Two upright rods guide a small lift, and also tie its lower plate to the machine's main plate. You are designing the rod. The plates' facing surfaces are 115 apart, and each plate has a clearance hole of 5.5 on the rod's axis, reached from its far side.

A sintered bronze bush, 10 bore and 25 long, slides along the rod by 25 mm. A compression spring of 13.2 inside diameter surrounds the rod below it. At worst the bush loads the rod sideways with a pair of opposed 210 N forces, 17 apart.

The space is dry but lies under a wet bowl, so plan for damp air. With two in each machine, we need 80 a year.

The rod has to be a smooth slideway and a spacer at once. A plain cylinder, 115 long, does both: its end faces set the plates' distance, and with no shoulder it can be ground centreless over its full length.

It is 9.95 in diameter, which gives the bush 0.05 of running play. The side forces make a couple of 210 N × 17 mm = 3.6 N m. Even if one section took it all, the stress would be 3,570 / 97 mm³ = 37 MPa, far below 304's yield. Stainless needs no coating that the bush would wear off.

Each end has an M5 thread, 12 deep, for a screw through the plate's hole. The ends are chamfered 0.5, so the bush goes on without being scraped.

The part in FreeCAD (millimetres):

```python
"""Guide rod."""

import FreeCAD as App
import Part
from FreeCAD import Vector

UP = Vector(0, 0, 1)
DOWN = Vector(0, 0, -1)
PLATE_T = 10
PLATE_TOP = 180
PLATE_Z = PLATE_TOP - PLATE_T
CARRIAGE_TOP = 168
ROD_THREAD = 12
ROD_D = 10
CYLINDER_L = 67
CYLINDER_STROKE = 30
CYLINDER_NECK = 6
TIE_TOP = CARRIAGE_TOP - PLATE_T - CYLINDER_STROKE - CYLINDER_NECK - CYLINDER_L
METRIC = {2: (0.4, 2.4, 3.8, 1.5, 4, 1.6), 3: (0.5, 3.4, 5.5, 2.5, 5.5, 2.4), 4: (0.7, 4.5, 7, 3, 7, 3.2), 5: (0.8, 5.5, 8.5, 4, 8, 4.7),
          6: (1, 6.6, 10, 5, 10, 5.2), 8: (1.25, 9, 13, 6, 13, 6.8)}


def drill(shape, d, depth, way, start):
    return shape.cut(Part.makeCylinder(d / 2, depth, start, way))


def tap(shape, m, depth, way, start):
    """A blind thread, with its core hole three pitches deeper."""
    pitch = METRIC[m][0]
    shape = drill(shape, m, depth, way, start)
    return drill(shape, m - pitch, depth + 3 * pitch, way, start)


length = PLATE_Z - TIE_TOP
rod = Part.makeCylinder((ROD_D - 0.05) / 2, length)
rod = rod.makeChamfer(0.5, [e for e in rod.Edges if isinstance(e.Curve, Part.Circle)])
rod = tap(rod, 5, ROD_THREAD, UP, Vector(0, 0, 0))
rod = tap(rod, 5, ROD_THREAD, DOWN, Vector(0, 0, length))

result = rod
Part.show(result)
```
